On top of a drone's mast sits a round housing for its satellite receiver and compass; this is the lower half, 100 a year. Zero is the housing's underside on the mast's axis, with the nose towards +y. The 7 mm mast ends 1 mm below zero and has a 1.7 mm cross hole in its rear side at 8 mm below. The compass must not turn on the mast. The circuit board is 58 mm across, with its underside at 7.5 mm and three screw points on a 24 mm radius, the first towards the nose. Its cable plug hangs down at x −6, y −17 and needs a 14 × 7 mm way out. The upper half is 79 mm across with a 76 mm bore, meets this one at 6 mm, and is screwed down at x ±33 on seats at 12 mm. Screws are 2.2 mm tapping. It flies in dry weather and must not disturb radio or compass.

Plastic disturbs neither radio nor compass, and the dish, socket and posts would need a mould at any larger volume. For 100 a year I print it in nylon powder as one piece.

A 13 mm socket under the floor takes the mast 13 mm deep in a 7.3 mm bore, with room for adhesive. A 2.5 mm cross hole lines up with the mast's, so one screw fixes the heading. A 2 mm fillet joins socket to floor, where swaying bends it most.

The floor is 1.5 mm. Three 6 mm posts carry the board, and two taller ones take the upper half's screws; all have 1.7 mm pilot holes. A 2 mm lip of 75.4 mm diameter centres the upper half with 0.3 mm of play all round.

An arrow sunk 0.6 mm into the underside points to the nose and shows the assembler which way round it goes.

CAD program (CadQuery, mm):

```python
"""Antenna base."""

import math
import cadquery as cq

MAST_D = 7
SOCKET_SCREW_Z = -8
PUCK_D, PUCK_H, PUCK_SPLIT, PUCK_WALL, PUCK_EDGE = 79, 17, 6, 1.5, 4
PUCK_SCREW_R = 33
PUCK_BOSS_Z = 12
ARROW, ARROW_DEPTH = [(0, 31), (-6, 17), (0, 20), (6, 17)], 0.6  # under the antenna; it points to the nose
SOCKET_D, SOCKET_L, PRINT_PLAY = 13, 14, 0.3
BOSS = 6
PILOT = 1.7
TAPPING_FREE = 2.5
GNSS_Z = 7.5
GNSS_HOLE_R = 24
GNSS_PLUG = (-6, -17)
GNSS_WAY = (14, 7)


def polar(radius, angle):
    return radius * math.cos(math.radians(angle)), radius * math.sin(math.radians(angle))


GNSS_HOLE_AT = [polar(GNSS_HOLE_R, 90 + 120 * k) for k in range(3)]


def dish(diameter, low, high, radius, end):
    """A disc with its lower (end "<Z") or upper (end ">Z") edge rounded."""
    return (
        cq.Workplane("XY", origin=(0, 0, low))
        .circle(diameter / 2)
        .extrude(high - low)
        .edges(end)
        .fillet(radius)
    )


lip = PUCK_D - 2 * (PUCK_WALL + PRINT_PLAY)
base = (
    dish(PUCK_D, 0, PUCK_SPLIT, PUCK_EDGE, "<Z")
    .union(cq.Workplane("XY", origin=(0, 0, PUCK_SPLIT)).circle(lip / 2).extrude(2))
    .cut(dish(lip - 2.4, PUCK_WALL, PUCK_H, PUCK_EDGE - PUCK_WALL, "<Z"))
    .union(cq.Workplane("XY").circle(SOCKET_D / 2).extrude(-SOCKET_L))
    .edges(cq.selectors.BoxSelector((-SOCKET_D, -SOCKET_D, -0.1), (SOCKET_D, SOCKET_D, 0.1), boundingbox=True))
    .fillet(2)
    .cut(cq.Workplane("XY", origin=(0, 0, -1)).circle((MAST_D + PRINT_PLAY) / 2).extrude(-SOCKET_L))
    .faces("<Z")
    .edges()
    .chamfer(0.5)
)

for places, top in ((GNSS_HOLE_AT, GNSS_Z), ([(-PUCK_SCREW_R, 0), (PUCK_SCREW_R, 0)], PUCK_BOSS_Z)):
    spots = cq.Workplane("XY", origin=(0, 0, top)).pushPoints(places)
    base = base.union(spots.circle(BOSS / 2).extrude(-(top - 1)))
    spots = cq.Workplane("XY", origin=(0, 0, top)).pushPoints(places)
    base = base.cut(spots.circle(PILOT / 2).extrude(-(top - 1.5)))

plug_way = cq.Workplane("XY").center(*GNSS_PLUG).rect(*GNSS_WAY).extrude(PUCK_WALL).edges("|Z").fillet(1.5)
socket_screw = cq.Workplane("XZ", origin=(0, 0, SOCKET_SCREW_Z)).circle(TAPPING_FREE / 2).extrude(SOCKET_D)
arrow = cq.Workplane("XY").polyline(ARROW).close().extrude(ARROW_DEPTH)

result = base.cut(plug_way).cut(socket_screw).cut(arrow)
```
